Seven 4 mm air tubes leave the left side of a turning tool changer and bend sharply. They need a cover, so that nothing catches the bends.

The cover screws to the side of a block, a flat face 13 mm high. Take the block's top edge as datum: two M4 threads lie 6.5 mm below it, 20 mm to each side of the middle. The tubes begin below the block. Between 15 and 36 mm below the datum, and up to 25 mm to each side of the middle, their bends stand up to 3.2 mm proud of the block's face. Two of the tubes must be free to run out downward at the lower edge. The other five run out toward the front, close behind the plane of the block's face, so the cover must not reach in past that plane. No screw head may stand out.

There is no working load beyond a knock by hand. The unit turns at 60 rev/min. Yearly need: 40.

A flat plate with a hollow back is enough. It measures 66 x 38 mm and is 5 mm thick, so it reaches 25 mm below a 13 mm block.

The back has a pocket 58 mm wide and 25 high, open at the lower edge. It is 3.5 mm deep, which clears the bends by 0.3 mm and leaves a 1.5 mm skin. The pocket's upper corners have a 6 mm radius, which suits a stout cutter.

The upper 13 mm keep their full 5 mm and lie flat on the block. There the two M4 screws are countersunk to 9 mm, so their heads end flush.

Bent sheet would need spacers or a joggle to make the same hollow, and at 40 a year milling from 6061 plate needs no tooling. Outline and pocket are cut from the inner face in one setting; then the plate is turned over, faced and countersunk.

The part in CadQuery (millimetres):

```python
"""Side plate. Lies on its inner face, z = 0; y = 0 is its top edge."""

import cadquery as cq

BLOCK_T = 13
APRON_DROP = 25
SIDE_T, SIDE_HALF, SIDE_H = 5, 33, BLOCK_T + APRON_DROP
SIDE_SCREW_Y, SIDE_SCREW_DROP = 20, BLOCK_T / 2
SIDE_SCREW_HOLE, SIDE_SCREW_SINK = 4.5, 9  # diameters of the hole and its 90 degree countersink
SIDE_POCKET_HALF, SIDE_POCKET_H, SIDE_POCKET_DEPTH, SIDE_POCKET_R = 29, 25, 3.5, 6  # room for the tubes' bends

pocket = (
    cq.Workplane("XY")
    .center(0, -SIDE_H)
    .rect(2 * SIDE_POCKET_HALF, 2 * SIDE_POCKET_H)
    .extrude(SIDE_POCKET_DEPTH)
    .edges("|Z")
    .fillet(SIDE_POCKET_R)
)

plate = (
    cq.Workplane("XY")
    .center(0, -SIDE_H / 2)
    .rect(2 * SIDE_HALF, SIDE_H)
    .extrude(SIDE_T)
    .cut(pocket)
    .faces(">Z")
    .workplane(origin=(0, 0, 0))
    .pushPoints([(x, -SIDE_SCREW_DROP) for x in (-SIDE_SCREW_Y, SIDE_SCREW_Y)])
    .cskHole(SIDE_SCREW_HOLE, SIDE_SCREW_SINK, 90)
)

result = plate
```
